The upper half of the clamp that holds a spray lance on a drone's landing gear. Heights count from the lance's axis, which runs along y.

What it meets:
- Lance: stainless tube, 14 mm outside.
- Lower half: 44 mm wide and 52 mm long, its face 0.75 mm below the axis, with M5 threads at (±14, ±17). The gap between the halves is 1.5 mm and must stay open.

What it bears: 29 N of recoil along the lance, and about 9 N m from the lance's overhang, which tries to lift its rear end.

The lance is taken out for service with a hex key. Outdoor use with spray; 200 pieces a year.

Seated along its full 52 mm, the lance pulls on the screws with 9,000 / 34 = 265 N, shared by the rear pair. Four M5 screws are far more than that needs, so the question is how thick the bridge over the lance should be.

The top is 12 mm above the axis, which leaves 5 mm over the tube. Since the gap stays open, the screws bend this bridge. At 1 kN each the moment is 2,000 N x 10.5 mm, or about 97 MPa in a 52 x 5 mm section. The grip is then over 1 kN at a friction of 0.15, against 29 N of recoil. The screws are therefore tightened only moderately.

It is a plain 6061 block, its section milled from both ends and its 5.5 mm holes drilled in a jig. The upper edges are rounded to 3 mm.

CAD program (CadQuery, mm):

```python
"""Lance cap."""

import cadquery as cq

SADDLE_D = 52
TOWER_HALF = 22
CLAMP_GAP = 1.5
LANCE_CAP_H = 12
LANCE_SCREWS = [(x, y) for x in (-14, 14) for y in (-17, 17)]
REAR_LANCE_D = 14
CLEAR = {3: 3.4, 4: 4.5, 5: 5.5, 6: 6.6, 8: 9}

lance = cq.Workplane("XZ").circle(REAR_LANCE_D / 2).extrude(SADDLE_D / 2, both=True)

result = (
    cq.Workplane("XY", origin=(0, 0, CLAMP_GAP / 2))
    .box(2 * TOWER_HALF, SADDLE_D, LANCE_CAP_H - CLAMP_GAP / 2, centered=(True, True, False))
    .edges("|Y and >Z")
    .fillet(3)
    .cut(lance)
    .copyWorkplane(cq.Workplane("XY", origin=(0, 0, LANCE_CAP_H)))
    .pushPoints(LANCE_SCREWS)
    .hole(CLEAR[5], LANCE_CAP_H)
)
```
